- Left side member of a robot's upper frame; joins the lower frame to the deck beams and to the mast at the nose.
- Datum: x from the midline, y rearward from the body's middle, z from the floor.
- Below: a level flange at z 204, x 104 to 152, that starts at y -150. M8 nuts at x 134, y -104, 70 and 285.
- Above: deck beams at y -228, 144 and 330, and a mast beam from y -343 to -269, all welded on with undersides at z 298. A removable beam rests at y -42. Gussets of 2 mm sheet, 60 wide and 88 high, tie the welded beams to the inner face of the rail's web at y -341, -271, -209, 163 and 349.
- A tray hangs by an M4 screw at x 134, y -350.
- Electronics reach out to x 120. Ahead of y -150 nothing may stand below z 200.
- Loads: half of a 300 kg payload, and 87 N m from people pulling the mast.
- 500 a year.

The hard part is the front: the mast stands more than 100 mm ahead of the last support, and no post is allowed under it. The rail therefore has to be a deep cantilever.

I fold it from 2 mm S235 as a Z, 94 mm high and 714 mm long. The lower flange turns inward onto the frame and stops at x 124, clear of the electronics. The upper one turns outward to x 177 and gives the beams a seat to weld to. Both folds are open, so the bolts are reached from above.

The section modulus is about 7,200 mm³, so 87 N m gives 12 MPa. Half the payload on the front beam, 78 mm ahead of the support, would add 16 MPa. Three 110 x 46 mm windows at mid-height take out 0.2 kg where bending stress is low. The front one spans the support, though, so the payload's shear of 1,470 N has to pass it through two strips 24 mm high. Each takes 735 N over half the window's length, 55 mm: 40 N m on a section modulus of 300 mm³, or 135 MPa. With the 28 MPa above that makes about 163 MPa, against a yield point of 235: it holds, by a factor of 1.4. Bolt holes are 9.6 mm for M8, to let two welded frames meet.

The part in build123d (millimetres):

```python
"""Left rail."""

from functools import cache
from build123d import *

SIDES = (1, -1)
FRONT = (0, -1, 0)


def both(x, *ys):
    """Points on the left side, then their twins on the right."""
    return [(side * x, y) for side in SIDES for y in ys]


LOOSE_HOLE = 5.5
SHEET_T = 2
PLATE_T = 3
WEB_X = 149
WEB_TOP = 204
WEB_OUT = WEB_X + PLATE_T
RAIL_TOP, RAIL_FLANGE, RAIL_ENDS = 298, 28, (-358, 356)
RAIL_BOLT_X, RAIL_BOLT_ROWS, RAIL_HOLE, HANGER_Y = 134, (-104, 70, 285), 9.6, -350
RAIL_BOLTS, HANGERS = both(RAIL_BOLT_X, *RAIL_BOLT_ROWS), both(RAIL_BOLT_X, HANGER_Y)


def level(z):
    return Plane.XY.offset(z)


def across(y):
    """The upright plane at y; its coordinates are x and z."""
    return Plane.XZ.offset(-y)


def bent_section(points, thickness, radius=None):
    """The section of a folded sheet. The points follow one face; the metal lies to their left."""
    radius = radius or thickness
    path = [Vector(p) for p in points]
    ways = [(b - a).normalized() for a, b in zip(path, path[1:])]
    normals = [Vector(-way.Y, way.X) for way in ways]
    mitres = [normals[0], *((a + b) / (1 + a.dot(b)) for a, b in zip(normals, normals[1:])), normals[-1]]
    other = [p + m * thickness for p, m in zip(path, mitres)]
    with BuildSketch() as section:
        Polygon(*path, *other[::-1], align=None)
        for k in range(1, len(path) - 1):
            outer, inner = (path[k], other[k]) if ways[k - 1].cross(ways[k]).Z > 0 else (other[k], path[k])
            fillet(section.vertices().sort_by_distance(inner)[0], radius)
            fillet(section.vertices().sort_by_distance(outer)[0], radius + thickness)
    return section.sketch


def holes(plane, points, diameter, reach=5):
    """Round holes that reach to both sides of a plane."""
    with Locations(plane), Locations(*points):
        Cylinder(diameter / 2, 2 * reach, mode=Mode.SUBTRACT)


def windows(plane, points, size, reach=5):
    """Openings of (width, height, corner radius) that reach to both sides of a plane."""
    with BuildSketch(plane) as sketch, Locations(*points):
        RectangleRounded(*size)
    extrude(sketch.sketch, reach, both=True, mode=Mode.SUBTRACT)


@cache
def make_left_rail():
    """A Z section that reaches out ahead of its last support and carries the mast."""
    under = RAIL_TOP - SHEET_T
    section = bent_section([(WEB_OUT - RAIL_FLANGE, WEB_TOP), (WEB_OUT, WEB_TOP), (WEB_OUT, under), (WEB_X + RAIL_FLANGE, under)], SHEET_T)
    with BuildPart() as part:
        extrude(across(RAIL_ENDS[1]) * section, RAIL_ENDS[1] - RAIL_ENDS[0], dir=FRONT)
        windows(Plane.YZ.offset(WEB_X), [(y, (WEB_TOP + RAIL_TOP) / 2) for y in (-135, 50, 237)], (110, 46, 20))
        holes(level(WEB_TOP), [p for p in RAIL_BOLTS if p[0] > 0], RAIL_HOLE)
        holes(level(WEB_TOP), HANGERS[:1], LOOSE_HOLE)
    return part.part


result = make_left_rail()
```
